- Guides a drone's battery pack on top of its plastic tank and holds it sideways.
- The pack is 212 long, 150 wide and 80 high, and weighs 4.3 kg. It slides in lengthwise by hand. Its end caps, 26 mm long, have 2 mm chamfers; between them it stands on two runners, 12 wide and 124 apart.
- Datum: the pack's centre, on the tank's flat top.
- Four M4 inserts lie flush in the tank at 228 × 90 mm. Their flanges are 10 mm across. Moulding scatter changes the distance between any two by up to 2.8 mm.
- Two end stops locate on the tray by 6 mm pegs, 120 mm apart across it, on lines 222 mm apart.
- A 20 mm webbing strap holds the pack down. It runs in a groove of the tank under the tray, 29 mm off the pack's centre, and up against the outside of both rails.
- Side load: 127 N in a hard landing.
- Crop chemicals drip on it. 300 needed yearly.

A shallow channel does the job: one blank of 1.5 mm 5052, laser cut, bent twice and powder coated against the chemicals.

The rails stand 151 mm apart inside, 0.5 mm clear of the pack on each side. The inside bends have a 1.5 mm radius, which the pack's 2 mm chamfers clear. At 10 mm high, a rail takes the 127 N at its top edge with about 60 MPa in the bend, over the length of the two end caps.

Left square, as the laser cuts them, the rails' edges would chafe the strap, which bends inward over them, and could cut the hands that push the pack in. So they are rounded to 0.5 mm, along the ramps too, while the blank is still flat. The other edges are deburred.

The tray is 240 mm long. That gives full rail height along the pack, plus 14 mm at each end where the rails slope down as a lead-in.

Holes of 7 mm, once coated, let M4 screws stray by nearly 2.9 mm between them, which just covers the tank's scatter, and the flanges still bear on the sheet. The peg holes are 6.6 mm, because the stops should follow the tray and not the tank.

A 170 × 100 mm window saves about 68 g and leaves sheet under both runners.

CAD program (CadQuery, mm):

```python
"""Battery tray."""

import cadquery as cq

TRAY_HOLE = 7
TRAY_SCREWS = (228, 90)
BATTERY_L = 212
BATTERY_W = 150
TRAY_L, TRAY_T, TRAY_RAIL, TRAY_PLAY, TRAY_RAIL_RAMP, TRAY_WINDOW = 240, 1.5, 10, 0.5, (14, 6), (170, 100)
TRAY_W = BATTERY_W + 2 * TRAY_PLAY + 2 * TRAY_T
TRAY_EDGE_R = 0.5  # on the rails' edges, for strap and hands
STOP_PEG_D = 6
STOP_PEG_PLAY = 0.6
STOP_PEG_X = 4.5
STOP_PEG_PITCH = 120
STOP_X = BATTERY_L / 2 + TRAY_PLAY


def tray_openings():
    window = cq.Workplane("XY").rect(*TRAY_WINDOW[::-1]).extrude(TRAY_T).edges("|Z").fillet(12)
    screws = cq.Workplane("XY").rarray(*TRAY_SCREWS[::-1], 2, 2).circle(TRAY_HOLE / 2).extrude(TRAY_T)
    pegs = (
        cq.Workplane("XY")
        .rarray(STOP_PEG_PITCH, 2 * (STOP_X + STOP_PEG_X), 2, 2)
        .circle((STOP_PEG_D + STOP_PEG_PLAY) / 2)
        .extrude(TRAY_T)
    )
    return window.union(screws).union(pegs)


run, fall = TRAY_RAIL_RAMP

# a strip bent at right angles; the inner radius is one thickness
inside = (
    cq.Workplane("XY", origin=(0, 0, TRAY_T))
    .box(TRAY_W - 2 * TRAY_T, TRAY_L, TRAY_RAIL, centered=(True, True, False))
    .edges("|Y and <Z")
    .fillet(TRAY_T)
)
tray = (
    cq.Workplane("XY")
    .box(TRAY_W, TRAY_L, TRAY_RAIL, centered=(True, True, False))
    .edges("|Y and <Z")
    .fillet(2 * TRAY_T)
    .cut(inside)
    .cut(tray_openings())
)

# the rails' ends are ramps
for y in (TRAY_L / 2, -TRAY_L / 2):
    ramp = (
        cq.Workplane("YZ")
        .polyline([(y + run, TRAY_RAIL), (y, TRAY_RAIL + fall), (y - run, TRAY_RAIL), (y, TRAY_RAIL - fall)])
        .close()
        .extrude(TRAY_W, both=True)
    )
    tray = tray.cut(ramp)

# the rails' edges, along tops and ramps, are rounded before bending and coating
tray = tray.edges("not |X").filter(lambda e: e.Center().z > TRAY_RAIL / 2).fillet(TRAY_EDGE_R)

result = tray
```
